- Joins a gearmotor to the worm case of a rover's arm, and holds the worm's bearing in.
- Datum: the worm's axis; z = 0 is the case's end face, +z toward the motor.
- Case: 48 mm high at this end, M4 threads at (±19, ±19), bore 42.
- The bearing, 20 × 42, lies 3 mm inside the bore. About 0.5 mm of shims go on its outer ring. Its inner ring, up to 27 across, turns.
- Motor: 36 across, pilot 22 × 2, shaft 8, four M3 threads on a 28 circle at 45°. Its face stands at z = 4.
- Thrust from the worm: 1.7 kN toward the motor. Motor torque: 3.5 N·m.
- Closed against sand, greased inside.
- Needed: two a year.

Worm thrust is the load here, and it must reach the case without passing through the motor. So a ring on the flange, 41.95 outside and 36 inside, enters the bore by 2.5 mm and presses through the shims on the outer ring alone.

The rest is a 48 mm square plate, 4 mm thick, in 6061-T6. Each M4 corner screw holds about 430 N. Across the corner just outside the ring that bends the plate by 430 × 5.9 / (26 × 4²/6) = 37 MPa.

The motor is screwed on from the bearing's side before the flange goes on the case. The M3 heads reach out to 16.9 mm from the axis, inside the ring's 18, and stay 1.3 mm off the turning race. Spigot and the 22.05 pilot hole are milled in one set-up, so that motor and worm share an axis.

CAD program (build123d, mm):

```python
"""Motor flange."""

import math
from types import SimpleNamespace as Sizes
from build123d import *

Z = Vector(0, 0, 1)
BOTH = (-1, 1)
CLEAR = {2: 2.4, 2.5: 2.9, 3: 3.4, 4: 4.5, 5: 5.5, 6: 6.6, 6.35: 6.8}
SLIP = 0.05  # comes off a pilot or shaft that is pushed in by hand
LEAD = 0.4  # lead-in chamfer
SHIM = 0.5
BEARINGS = {"626": (6, 19, 6), "688": (8, 16, 5), "696": (6, 15, 5), "6001": (12, 28, 8), "6002": (15, 32, 9), "6004": (20, 42, 12), "6201": (12, 32, 10), "6801": (12, 21, 5),
            "6901": (12, 24, 6), "708": (8, 22, 7), "7001": (12, 28, 8), "7004": (20, 42, 12)}
BASE_MOTOR = Sizes(d=36, lengths=(32, 57, 10), pilot=(22, 2), shaft=(8, 25), key=(3, 8, 18), screws=(3, 28, 4))
MOTOR_WALL = 4
SPIGOT = 3
BIG_WORM = Sizes(module=1.5, d=21, length=26, rim=14, far="7001", far_x=-24, near="7004", near_x=30, collar=(26, 9), way=30, motor=BASE_MOTOR, bolts=(4, 19))
BASE_BOX = Sizes(worm=BIG_WORM, side=1, teeth=50, face=14, half=24, bearing="6004", key=(6, 16), keys=2, lid=4, lid_screw=4, lid_holes=[(-33, -33), (33, -33), (-20, 66), (20, 66)], web=(16, 48),
                 outline=[(-45, -45, 18), (45, -45, 18), (45, 72, 0), (-39, 72, 3), (-45, 20, 20)])


def polar(r, degrees):
    return r * math.cos(math.radians(degrees)), r * math.sin(math.radians(degrees))


def circle_of(d, count, start=45):
    return [polar(d / 2, start + 360 * k / count) for k in range(count)]


def square_of(half, middle=(0, 0)):
    return [(middle[0] + s * half, middle[1] + k * half) for s in BOTH for k in BOTH]


def level(z, points):
    return [(x, y, z) for x, y in points]


def frame(at=(0, 0, 0), z=Z, x=None):
    return Location(Plane(origin=at, z_dir=z, x_dir=x))


def outline(corners, plane=Plane.XY):
    """A face through corners (u, v), or (u, v, radius) where they are rounded."""
    points, ends = [Vector(*c[:2]) for c in corners], []
    for k, corner in enumerate(corners):
        here, r = points[k], corner[2] if len(corner) > 2 else 0
        a, b = ((points[n % len(points)] - here).normalized() for n in (k - 1, k + 1))
        half = math.acos(max(-1, min(1, a.dot(b)))) / 2
        ends.append((here + a * r / math.tan(half), here + (a + b).normalized() * (r / math.sin(half) - r), here + b * r / math.tan(half)) if r else (here,))
    edges = []
    for this, following in zip(ends, ends[1:] + ends[:1]):
        if len(this) == 3:
            edges.append(Edge.make_three_point_arc(*this))
        if (following[0] - this[-1]).length > 1e-6:
            edges.append(Edge.make_line(this[-1], following[0]))
    return plane * Face(Wire(edges))


def stepped(outside, inside=(), start=0, edge=LEAD):
    """Half section of a turned piece from (diameter, length) steps along z, with its outer corners chamfered."""
    def wall(steps):
        points, z = [], start
        for d, length in steps:
            points += [(d / 2, z), (d / 2, z + length)]
            z += length
        return points
    raw = wall(outside) + wall(inside or [(0, sum(length for _, length in outside))])[::-1]
    points, corners = [Vector(*p) for k, p in enumerate(raw) if p != raw[k - 1]], []
    for k, here in enumerate(points):
        a, b = points[k - 1] - here, points[(k + 1) % len(points)] - here
        size = min(edge, a.length / 3, b.length / 3)
        corners += [here + a.normalized() * size, here + b.normalized() * size] if here.X and size > 0.15 and b.cross(a).Z > 0 else [here]
    return outline([(c.X, c.Y) for c in corners], Plane.XZ)


def sink(profile, way, mouths):
    """Cuts a round hole of that (radius, depth) profile from each mouth."""
    tool = Solid.revolve(outline([(0, 0), *profile, *([(0, profile[-1][1])] if profile[-1][0] else [])], Plane.XZ), 360, Axis.Z)
    add([frame(mouth, way) * tool for mouth in mouths], mode=Mode.SUBTRACT)


def drill(d, depth, way, mouths, blind=False, lead=0):
    mouth = [(d / 2 + lead, 0), (d / 2, lead)] if lead else [(d / 2, 0)]
    sink([*mouth, (d / 2, depth), *([(0, depth + 0.3 * d)] if blind else [])], way, mouths)


def face_screws(motor):
    return circle_of(motor.screws[1], motor.screws[2], 0 if motor.screws[2] < 4 else 45)


def lip_d(size):
    """A shoulder that touches only a bearing's outer ring."""
    return BEARINGS[size][1] - (6 if BEARINGS[size][1] > 30 else 4)


def motor_seat(motor, play=SLIP):
    """Pilot hole and screw holes in the wall that carries a gearmotor; the wall lies from z = 0 up."""
    drill(motor.pilot[0] + play, MOTOR_WALL, Z, [(0, 0, 0)])
    drill(CLEAR[motor.screws[0]], MOTOR_WALL, Z, level(0, face_screws(motor)))


half, seat = BASE_BOX.half, BEARINGS[BIG_WORM.near][1]
with BuildPart() as flange:
    with BuildSketch():
        RectangleRounded(2 * half, 2 * half, 3)
    extrude(amount=MOTOR_WALL)
    revolve(stepped([(seat - SLIP, SPIGOT - SHIM)], [(lip_d(BIG_WORM.near), SPIGOT - SHIM)], SHIM - SPIGOT, 0), Axis.Z)
    motor_seat(BASE_MOTOR)
    drill(CLEAR[4], MOTOR_WALL, Z, level(0, square_of(BIG_WORM.bolts[1])))

result = flange.part
```
